This is the chassis of a small solar walking robot that pupils build. They should be able to see the gearbox through it.

Origin at its centre, x across, y toward the rear:
- Below, six leg brackets: M3 screws at x = ±11.5 and ±19.5, on y = −54.5, 31.5 and 54.5. The right rear bracket stands 8 mm further out, on the screw at (−19.5, 54.5) alone; the hole at (−11.5, 54.5) stays empty.
- Below, a gearbox: M3 at (0, −54.5), M2.5 at (±9.5, −16).
- Above, a post at (0, 38): two tabs at x = ±5.5, each 4 × 3 mm and 2.75 mm long, with an M2 screw between them.
- Optional slide switch at (−21, −7): opening 4 × 8 mm (8 along y), M2 screws 15 mm apart along y.
- Links sweep past beyond x = ±28.7.
- Worst load: 0.84 N m of lengthwise bending at y = 38, from a hand on the solar panel.
- Dry outdoor use; 10,000 a year.

All the interfaces are holes in one plane, so a flat sheet does the job. Clear acrylic shows the gearbox, and laser cutting makes the outline and every hole in one setting without a mould.

The sheet is 3 mm thick, so the 2.75 mm tabs end just inside it. At y = 38 the slots and screw hole leave 45.2 mm of width: 840 N mm / (45.2 × 3² / 6) = 12 MPa, well below what acrylic bears.

The width of 56 mm stays 0.7 mm inside the links on each side. The length of 122 mm leaves 4.9 mm of sheet beyond the end holes. Screw holes are 3.2, 2.8 and 2.3 mm for M3, M2.5 and M2, and the tab slots have 0.25 mm of play. The corners are rounded to 5 mm for children's hands. Three further 3 mm holes are spare.

The model, in FreeCAD:

```python
"""Plate."""

import FreeCAD as App
import Part
from FreeCAD import Vector

LEFT, RIGHT = 1, -1
SIDES = (LEFT, RIGHT)
HOLE = {2: 2.3, 2.5: 2.8, 3: 3.2}
SHEET = 3
PLATE_W, PLATE_L, PLATE_R = 56, 122, 5
HIP_Y = 54.5
GUIDE_Y = 31.5
INNER_X, BRACKET_PITCH = 11.5, 8
OUTER_X = INNER_X + BRACKET_PITCH
SPARE_HOLES, SPARE_D = ((-18, -44.5), (18, -44.5), (-24, -28)), 3
SWITCH_AT, SWITCH_WINDOW, SWITCH_HOLES = (-21, -7), (4, 8), 15  # a spare seat, with the sizes of an SS12F15 slide switch
POST_Y = 38
POST_W = 15
TAB_W, CUT_PLAY = 4, 0.25
TAB_X = (POST_W - TAB_W) / 2
MOUNT_X = 9.5
MOUNT_Y = -16
BRACKET_HOLES = [(s * x, y) for y in (-HIP_Y, GUIDE_Y, HIP_Y) for s in SIDES for x in (INNER_X, OUTER_X)]
NOSE_HOLE = (0, -HIP_Y)


def drill(x, y, d):
    """A round cutter through the sheet."""
    return Part.makeCylinder(d / 2, SHEET + 2, Vector(x, y, -1))


def window(x, y, w, l):
    """A rectangular cutter through the sheet, centred on x, y."""
    return Part.makeBox(w, l, SHEET + 2, Vector(x - w / 2, y - l / 2, -1))


def post_seat(x, y):
    """The post's screw hole, and the slots for its tabs."""
    slots = [window(x + s * TAB_X, y, TAB_W + CUT_PLAY, SHEET + CUT_PLAY) for s in SIDES]
    return [drill(x, y, HOLE[2])] + slots


plate = Part.makeBox(PLATE_W, PLATE_L, SHEET, Vector(-PLATE_W / 2, -PLATE_L / 2, 0))
plate = plate.makeFillet(PLATE_R, [e for e in plate.Edges if e.BoundBox.ZLength > SHEET / 2])

cuts = [drill(x, y, HOLE[3]) for x, y in BRACKET_HOLES + [NOSE_HOLE]]
cuts += [drill(s * MOUNT_X, MOUNT_Y, HOLE[2.5]) for s in SIDES]
cuts += [drill(x, y, SPARE_D) for x, y in SPARE_HOLES]
cuts.append(window(*SWITCH_AT, *SWITCH_WINDOW))
cuts += [drill(SWITCH_AT[0], SWITCH_AT[1] + s * SWITCH_HOLES / 2, HOLE[2]) for s in SIDES]
cuts += post_seat(0, POST_Y)

result = plate.cut(cuts)
Part.show(result)
```
